- Makes a brass valve gas-tight on its steel seat, at up to 28 bar of helium and under vacuum.
- Datum: the valve's front face; distances run backward.
- Groove in the valve: floor 10 mm in diameter, from 1.73 to 4.03 mm. The front wall rises to 11.5 mm diameter, the rear wall to 14 mm.
- Seat: a 60° cone, 11 mm wide at 1.3 mm and widening backward. The valve's metal stops on it just ahead of the groove, which limits the squeeze.
- As the valve opens, gas rushes past and must not lift the seal out.
- Traces of compressor oil; 5 to 40 °C, and once 80 °C.
- 6,000 a year.

A loose ring could be blown out when the valve opens, so the seal is moulded into the groove and bonded to its floor and both walls. Chloroprene stands the oil traces and the 80 °C.

The working part is a bead, 13.2 mm across, with a 0.9 mm radius at its front edge. When the valve's metal reaches the seat, the bead is pressed in by 0.2 mm, at about 13 mm diameter. It can't be crushed further, whatever the gas pressure.

The bead stops 0.4 mm behind the groove's front wall. Only a lip of 11.5 mm, level with that wall, fills the last stretch. This keeps rubber out of the metal stop and gives the squeezed bead somewhere to bulge. The mould parts behind the bead, so no flash line crosses the sealing face.

CAD program (FreeCAD, mm):

```python
"""Poppet seal. Vulcanised to the floor and both walls of the poppet's groove; the origin is the middle of the valve's front face, and z runs forward, so the brief's distances are negative here."""

import FreeCAD as App
import Part
from FreeCAD import Vector
from math import cos, radians, sin, sqrt, tan

BODY_L = 32
THROAT_D = 11
THROAT_L = 1.8
SEAT_ANGLE = 30  # from the axis
SEAL_ROOT_D = 10
SEAL_LIP_D = 11.5  # ahead of this the poppet's cone stops on the seat, metal on metal
SEAL_D = 13.2
SEAL_L = 2.3
SEAL_SETBACK = 0.4  # keeps the bead out of the metal stop and lets it bulge
SEAL_R = 0.9
POPPET_Z = BODY_L - 0.5  # the shut valve's front face, just behind that of the body with the seat


def seat_z(d):
    """Where the body's valve seat has the diameter d."""
    return BODY_L - THROAT_L - (d - THROAT_D) / 2 / tan(radians(SEAT_ANGLE))


def cone_z(d):
    """Where the poppet's cone has the diameter d."""
    return seat_z(d) - POPPET_Z


SEAL_Z = cone_z(SEAL_LIP_D) - SEAL_L

# The bead's rounding runs into the lip just short of its top
round_x = SEAL_D / 2 - SEAL_R
round_z = SEAL_Z + SEAL_L - SEAL_SETBACK - SEAL_R
round_start = Vector(SEAL_D / 2, 0, round_z)
round_mid = Vector(round_x + SEAL_R * cos(radians(45)), 0, round_z + SEAL_R * sin(radians(45)))
round_end = Vector(SEAL_LIP_D / 2, 0, round_z + sqrt(SEAL_R**2 - (SEAL_LIP_D / 2 - round_x) ** 2))

outline = Part.makePolygon([
    round_end,
    Vector(SEAL_LIP_D / 2, 0, SEAL_Z + SEAL_L),
    Vector(SEAL_ROOT_D / 2, 0, SEAL_Z + SEAL_L),
    Vector(SEAL_ROOT_D / 2, 0, SEAL_Z),
    Vector(SEAL_D / 2, 0, SEAL_Z),
    round_start,
])
rounding = Part.Arc(round_start, round_mid, round_end).toShape()
half = Part.Face(Part.Wire(outline.Edges + [rounding]))
seal = half.revolve(Vector(0, 0, 0), Vector(0, 0, 1), 360)

result = seal
Part.show(result)
```
